This chassis carries everything on a palm-sized solar toy car and is itself the bearing for two 2 mm steel axles; 100,000 a year are needed, for dry use. Measured from a point midway between the running axles (x across, y along, z up), the axles lie at y = ±25 mm with thrust faces at x = ±21.1, on three 4.8 mm spacers and a gear's 4 mm boss, that need 0.3 mm play each, and a 6 mm motor can lies along x from −17.5 to −2.5 at y = −17.5, z = 8.05, to be held without adjusting so that its 8-tooth pinion meshes with the gear's 36 teeth, module 0.5, at 11 mm centres. A 7 mm wide strap at x = −11.75 holds the can, its feet resting at z = 4.95 and its legs 5 mm apart, with M2 × 5 screws and 1.6 mm nuts at x = −14, y = −12.5 and −22.5; a 30 × 25 mm panel is stuck alongside, 2 mm craft sticks plug in, and the loads are 50 N on the middle and 15 N on a thrust face.

Bearings, motor seat and platform must keep their places without adjustment, so they are one ABS injection moulding. The deck is 60 × 40 × 2 mm. With 50 N spread over 30 mm, its middle section sees 438 N mm / 24 mm³ = 18 MPa.

Four lugs, 5 mm wide and 2.4 mm thick, hang below it and stand 0.8 mm outside its edges, so the thrust faces meet them and not the deck. Each also runs on up the deck's edge to its top. A lug that stopped at the underside would join the deck over only 2.4 − 0.8 = 1.6 mm, a section of 5 × 1.6² / 6 = 2.13 mm³. A 15 N knock would give 15 × (3.05 + 2.4) / 2.13 = 38 MPa there if a spacer's lower edge did the pushing, at a sharp corner, and ABS yields at about 40 MPa. The full 2.4 mm thickness makes the root 4.8 mm³ and the stress 17 MPa. The 2 mm deck beside the lug then sees the most: 15 × (3.05 + 1 + 2.4) / 3.33 = 29 MPa, even if only the lug's own 5 mm of width carries it. The 2.2 mm bores need a slide on each side of the mould, and sit 0.1 mm low because the chassis rides with the axles at their tops.

Two chocks under the strap form a V with 35° flanks. The can touches only the flanks and lies 0.1 mm above the deck, so the V alone sets its height and direction. At 4.8 mm over both, the chocks fit between the strap's legs.

The deck has 2 mm holes for sticks, two of them opened to 2.2 mm for the screws, and a keyhole slot.

The part in FreeCAD (millimetres):

```python
"""Chassis. The deck, with its lugs bored from outside as the axles' plain bearings.

The origin is at the middle of the deck's top, 4.95 mm above the brief's.
"""

import FreeCAD as App
import Part
from FreeCAD import Vector
from math import cos, radians, sqrt, tan

DRAFT = 1
LEAD_IN = 0.3
AXLE_D, AXLE_Y = 2, 25
ROOT_R = 0.5
MODULE = 0.5
PINION_TEETH, GEAR_TEETH = 8, 36
CENTRES = MODULE * (PINION_TEETH + GEAR_TEETH) / 2
MOTOR_D = 6
MOTOR_Y = -17.5
DECK_W, DECK_L, DECK_T, DECK_CORNER, DECK_EDGE = 40, 60, 2, 1, 0.5
DECK_HOLE_D, HOLE_X, INNER_HOLE_X = 2, 14, 8
SCREW_PITCH, SCREW_CLEARANCE_D, END_HOLE_Y = 10, 2.2, 27.5
SCREW_YS = (MOTOR_Y - SCREW_PITCH / 2, MOTOR_Y + SCREW_PITCH / 2)
SCREW_HOLES = [(-HOLE_X, y) for y in SCREW_YS]  # opened to clear M2
HOLE_YS = (0, *(end * y for y in (*SCREW_YS, END_HOLE_Y) for end in (-1, 1)))
HOLE_GRID = [(side * x, y) for x, y in [*((HOLE_X, y) for y in HOLE_YS), (INNER_HOLE_X, MOTOR_Y)] for side in (-1, 1)]
KEYHOLE_D, SLOT_W = 6.5, 2
LUG_W, LUG_T, LUG_OUT = 5, 2.4, 0.8
LUG_BORE = 2.2  # running fit on the 2 mm wire
LUG_X = DECK_W / 2 + LUG_OUT
CRADLE_L, CRADLE_W, CRADLE_H, CRADLE_FLANK = 6, 4.8, 0.9, 35  # a V under the clamp's band, which lays the motor parallel to the axle
CRADLE_LIFT = 0.1  # the can lies on the V's flanks alone, this far over the deck
MOTOR_H = MOTOR_D / 2 + CRADLE_LIFT
MESH_RISE = sqrt(CENTRES**2 - (AXLE_Y + MOTOR_Y) ** 2) + (LUG_BORE - AXLE_D) / 2
AXLE_DROP = MESH_RISE - MOTOR_H
CLAMP_HOLE_PITCH = 4.5
CLAMP_X = -HOLE_X + CLAMP_HOLE_PITCH / 2
SLOPE = tan(radians(DRAFT))


def rounded_rectangle(width, length, radius, z):
    """Wire of a rectangle with round corners, centred on the z axis."""
    x, y = width / 2 - radius, length / 2 - radius
    corners = [(x, y), (-x, y), (-x, -y), (x, -y)]
    arcs = [
        Part.makeCircle(radius, Vector(cx, cy, z), Vector(0, 0, 1), 90 * i, 90 * i + 90)
        for i, (cx, cy) in enumerate(corners)
    ]
    edges = []
    for i, arc in enumerate(arcs):
        following = arcs[(i + 1) % 4]
        edges += [arc, Part.makeLine(arc.Vertexes[-1].Point, following.Vertexes[0].Point)]
    return Part.Wire(edges)


def tapered_block(width, length, height, taper, centre):
    """Block that narrows from its base at centre; a negative height goes down."""
    inset = abs(height) * tan(radians(taper))
    wires = []
    for x, y, z in [(width / 2, length / 2, 0), (width / 2 - inset, length / 2 - inset, height)]:
        points = [centre + Vector(*p) for p in [(-x, -y, z), (x, -y, z), (x, y, z), (-x, y, z)]]
        wires.append(Part.makePolygon(points + points[:1]))
    return Part.makeLoft(wires, True, True)


def deck_with_lugs():
    """Deck with its kit holes, a keyhole, the motor's cradle and four solid lugs."""
    inset = DECK_T * SLOPE
    deck = Part.makeLoft(
        [
            rounded_rectangle(DECK_W, DECK_L, DECK_CORNER, -DECK_T),
            rounded_rectangle(DECK_W - 2 * inset, DECK_L - 2 * inset, DECK_CORNER - inset, 0),
        ],
        True,
        True,
    )
    deck = deck.makeFillet(DECK_EDGE, [e for e in deck.Edges if e.CenterOfMass.z > -0.01])

    keyhole = Part.makeCone(KEYHOLE_D / 2 - inset, KEYHOLE_D / 2, DECK_T, Vector(0, MOTOR_Y, -DECK_T))
    points = [
        Vector(-SLOT_W / 2, MOTOR_Y, 0),
        Vector(SLOT_W / 2, MOTOR_Y, 0),
        Vector(SLOT_W / 2 - inset, MOTOR_Y, -DECK_T),
        Vector(-SLOT_W / 2 + inset, MOTOR_Y, -DECK_T),
    ]
    slot = Part.Face(Part.makePolygon(points + points[:1])).extrude(Vector(0, -DECK_L / 2, 0))
    deck = deck.cut(keyhole.fuse(slot))

    for x, y in HOLE_GRID:
        diameter = SCREW_CLEARANCE_D if (x, y) in SCREW_HOLES else DECK_HOLE_D
        deck = deck.cut(Part.makeCylinder(diameter / 2, DECK_T, Vector(x, y, -DECK_T)))

    chassis = deck.fuse(cradle().translated(Vector(CLAMP_X, MOTOR_Y, 0)))
    chassis = chassis.multiFuse(lugs()).removeSplitter()
    roots = [
        e
        for e in chassis.Edges
        if abs(e.CenterOfMass.z + DECK_T) < 0.01 and abs(abs(e.CenterOfMass.x) - LUG_X + LUG_T) < 0.01
    ]
    return chassis.makeFillet(ROOT_R, roots)


def cradle():
    """Two chocks, whose flanks touch the can; the motor lies along x."""
    flank = radians(CRADLE_FLANK)
    apex = MOTOR_H - MOTOR_D / 2 / cos(flank)
    block = tapered_block(CRADLE_L, CRADLE_W, CRADLE_H, 3 * DRAFT, Vector(0, 0, 0))
    points = [Vector(-CRADLE_L, 0, apex)]
    points += [Vector(-CRADLE_L, side * MOTOR_D, apex + MOTOR_D * tan(flank)) for side in (1, -1)]
    vee = Part.Face(Part.makePolygon(points + points[:1])).extrude(Vector(2 * CRADLE_L, 0, 0))
    return block.cut(vee)


def lugs():
    """The four bearing lugs, drafted downward from the deck's underside and upward along its edge."""
    height = AXLE_DROP - DECK_T + LUG_W / 2
    nose_r = LUG_W / 2 - (AXLE_DROP - DECK_T) * SLOPE
    root = Vector(LUG_X - LUG_T / 2, AXLE_Y, -DECK_T)
    lug = tapered_block(LUG_T, LUG_W, -height, DRAFT, root)
    # round nose
    waste = Part.makeBox(LUG_X, 2 * LUG_W, LUG_W, Vector(0, AXLE_Y - LUG_W, -AXLE_DROP - LUG_W))
    waste = waste.cut(Part.makeCylinder(nose_r, LUG_X, Vector(0, AXLE_Y, -AXLE_DROP), Vector(1, 0, 0)))
    lug = lug.cut(waste)
    lug = lug.fuse(tapered_block(LUG_T, LUG_W, DECK_T, DRAFT, root))  # up to the deck's top, so the root has the lug's full thickness
    pair = [lug, lug.mirror(Vector(0, 0, 0), Vector(0, 1, 0))]
    return pair + [s.mirror(Vector(0, 0, 0), Vector(1, 0, 0)) for s in pair]


chassis = deck_with_lugs()
sink_r = LUG_BORE / 2 + LEAD_IN
for side in (-1, 1):
    for y in (-AXLE_Y, AXLE_Y):
        mouth, inward = Vector(side * LUG_X, y, -AXLE_DROP), Vector(-side, 0, 0)
        chassis = chassis.cut(Part.makeCylinder(LUG_BORE / 2, LUG_T, mouth, inward))
        chassis = chassis.cut(Part.makeCone(sink_r, 0, sink_r, mouth, inward))  # 90 degree countersink

result = chassis
Part.show(result)
```
